Each of four idlers in a stair-climbing chair runs on two 6003 bearings on a fixed 17 mm axle. Measured outward from the face of the frame plate, the first bearing lies from 13 to 23 mm and the second from 36 to 46 mm. Something has to keep them there and pass on the clamping force of an M8 screw without touching anything that turns: up to about 15 kN at two idlers, and 3 kN at the other two, where the plate has a slot 17.2 mm wide. The bearings' inner rings are 22.8 mm across, and the seals begin just outside them. The place is dusty and often wet. Both gaps need filling on every idler, 1,600 times a year.

Both gaps are 13 mm long, so one sleeve serves in either place and can't be fitted wrongly.

The sleeve may press only on the inner rings. An outside diameter of 22 mm stays 0.4 mm inside the ring's edge all round and so keeps off the seal. The bore of 17.2 mm slides over the axle by hand. Chamfers of 0.3 mm leave an end face from 17.8 to 21.4 mm, about 111 mm2; at 15 kN that is 135 MPa, which steel takes without settling. Over the slot only about 35 mm2 of it bears, and 3 kN gives 86 MPa.

At 1,600 a year it is a plain job for a bar lathe: free-cutting steel 11SMnPb30, drilled, chamfered and parted off. Zinc plating protects it from the wet.

The model, in CadQuery:

```python
"""Idler spacer."""

import cadquery as cq

SPACER_L = 13

result = (
    cq.Workplane("XY")
    .circle(22 / 2)
    .circle(17.2 / 2)
    .extrude(SPACER_L)
    .edges("%CIRCLE")
    .chamfer(0.3)
)
```
